Design the arm that holds one end of a track idler's axle and slides fore and aft to keep the track tight. Two of them, joined by a cross plate, form a yoke.

From the idler's axis and the track's middle plane:
- The axle's end is flush at 61 mm. It is tapped M12, and one screw from outside holds it.
- A seat 8 mm thick, welded on the arm's inner face, takes the axle's load.
- The frame's plate stands at 77 mm and must not be touched.
- Guide bars above and below leave a slot 71 mm high.
- The cross plate's front face is 145 mm behind the axis. It backs the arm from 15 mm below the axis to 35 mm above.

At full recoil the spring pushes the yoke with 31.6 kN, 27 mm above the axis, half of it through each arm. The slot fills with grit. Yearly need: 48.

Between the axle's end at 61 mm and the frame at 77 mm there is room for 16 mm. I use 15 mm S355 plate, which leaves 1 mm to slide. For the same reason the M12 screw must be countersunk, as any raised head would scrape the frame.

The slot of 71 mm gives an arm 70 mm high, with 0.5 mm above and below. It runs back 145 mm to butt on the cross plate, and 50 mm ahead of the axis, where 12 mm corners help it past packed grit.

The seat is on the inner face, so the push of 15.8 kN lies 11.5 mm off the plate's middle. That gives 182 Nm. The arm is weakest at the cross plate, which backs only 50 mm of its height: 182 Nm over 1,875 mm³ is 97 MPa, plus 21 MPa of direct compression. The spring also pushes 17 mm above the middle of that joint, which adds up to 269 Nm over 6,250 mm³, or 43 MPa. The sum of 161 MPa is under half of the 355 MPa at which S355 yields. The outline is laser-cut, and only the screw hole needs drilling and countersinking.

CAD program (OpenSCAD, mm):

```openscad
// Yoke arm. The origin lies on the idler's axis, in the arm's inner face, 61 from the track's middle plane; x runs back and z out toward the frame.

$fn = 96;
eps = 0.01;

CHEEK = 15;
CLEAR = 13.5;
SUNK_D = 27;
IDLER_Y = -600;
YOKE_HALF = 35;
BRIDGE_Y = -440;

end = BRIDGE_Y - CHEEK - IDLER_Y;
front = -50;
corner_r = 12;

module outline() {
    hull() {
        for (side = [-1, 1])
            translate([front + corner_r, side * (YOKE_HALF - corner_r)])
                circle(corner_r);
        translate([0, -YOKE_HALF])
            square([end, 2 * YOKE_HALF]);
    }
}

// Hole for a sunk screw, down from the face at z = 0.
module countersink(d, sunk_d, depth) {
    rotate_extrude()
        polygon([
            [0, -depth - eps],
            [d / 2, -depth - eps],
            [d / 2, -(sunk_d - d) / 2],
            [sunk_d / 2 + eps, eps],
            [0, eps]
        ]);
}

difference() {
    linear_extrude(CHEEK)
        outline();
    translate([0, 0, CHEEK])
        countersink(CLEAR, SUNK_D, CHEEK);
}
```
